This plate carries a field rover's tank, pumps, mast and front arm over its electronics. Five a year. Datum: the plate's middle, x to the rear; mm.

- **Aluminium posts below:** (±91, ±69), M3 screws; the plate lifts off by hand.
- **2.9 mm screws from below:** arm (-14, 0), (-62, 0); mast (7, ±12); pump cups (-19.2, ±56.6), (11.2, ±35.4).
- **Lead collars, 7 across, glued:** (22, 0), (-74, 0), (-33, ±28), (-4, ±46).
- **Switch, M6 bush:** (66, 69).
- **Tank, 68 x 120, centred at (66, 0):** four pegs 8 x 5 and 3.5 long, at x 49 and 83, y ±57.5.

Everything on it weighs up to 12 N. The arm is 25 wide with its rear end at x -6, and may be pushed up with 27 N at x -158. Sun, 40 K of temperature change, splashes.

Every interface is a hole through a flat plate, so I laser-cut it in one go from 4 mm cast acrylic. The tank's pegs then end 0.5 mm short of the underside. The outline is 200 x 156 mm, which reaches the tank's rear face and leaves 9 mm outside each post's axis.

The arm is the hard case. It levers about its rear end, so its front screw pulls with 27 x 152 / 56 = 73 N. Across the 138 mm between the front posts, a strip 80 mm wide, less 11 mm for the holes in its middle, sees 73 x 138 / 4 / 184 = 14 MPa. That is modest for acrylic in a short knock.

Over 182 mm and 40 K, acrylic grows about 0.3 mm more than aluminium. The post holes are therefore 4.0 mm, while the other screws have 3.4 mm. Peg slots and collar holes have 0.2 mm of play for cement and glue.

The part in CadQuery (millimetres):

```python
"""Deck."""

import cadquery as cq

SIDES = (-1, 1)  # left, right
M3_CLEAR = 3.4
PLATE_L, PLATE_W, PLATE_CORNER = 200, 156, 6
POST_X = 91
POST_Y = 69
POSTS = [(i * POST_X, j * POST_Y) for i in SIDES for j in SIDES]
DECK_T = 4
COLLAR_SPIGOT = 7
COLLAR_PLAY = 0.2  # for the glue
MAST_LEADS, TIP_LEAD = (22, 0), (-74, 0)
PANEL_LEADS = [(-33, s * 28) for s in SIDES]
TANK_X = 66
TANK_W = 120
TANK_T = 5
FINGER_PLAY = 0.2
PEG_X = 17
PEG_W = 8
PUMP_X = -4
PUMP_Y = 46
CUP_SCREW_R = 18.5
DRAIN_ANGLE = 55
ARM_SCREWS = (-14, -62)
MAST_X = 7
FOOT_SCREW_Y = 12
SWITCH_AT = (66, 69)
SWITCH_BUSH_D = 6


def spot(place, x, y, z=0):
    return (place * cq.Location((x, y, z))).toTuple()[0]


CUP_PLACES = [cq.Location((PUMP_X, s * PUMP_Y, 0), (0, 0, 1), s * DRAIN_ANGLE) for s in SIDES]
COLLARS = [MAST_LEADS, TIP_LEAD, *PANEL_LEADS, *[(PUMP_X, s * PUMP_Y) for s in SIDES]]
DECK_SCREWS = [spot(place, 0, s * CUP_SCREW_R)[:2] for place in CUP_PLACES for s in SIDES] + [(MAST_X, s * FOOT_SCREW_Y) for s in SIDES] + [(x, 0) for x in ARM_SCREWS]

deck = (
    cq.Workplane("XY")
    .box(PLATE_L, PLATE_W, DECK_T, centered=(True, True, False))
    .edges("|Z")
    .fillet(PLATE_CORNER)
    .faces(">Z")
    .workplane(origin=(0, 0, DECK_T))
    .pushPoints(POSTS)
    .hole(M3_CLEAR + 0.6)  # room for the acrylic to grow in the sun
    .pushPoints(DECK_SCREWS)
    .hole(M3_CLEAR)
    .pushPoints(COLLARS)
    .hole(COLLAR_SPIGOT + COLLAR_PLAY)
    .pushPoints([SWITCH_AT])
    .hole(SWITCH_BUSH_D + 0.2)
    .center(TANK_X, 0)
    .rarray(2 * PEG_X, TANK_W - TANK_T, 2, 2)
    .rect(PEG_W + FINGER_PLAY, TANK_T + FINGER_PLAY)
    .cutThruAll()
)

result = deck
```
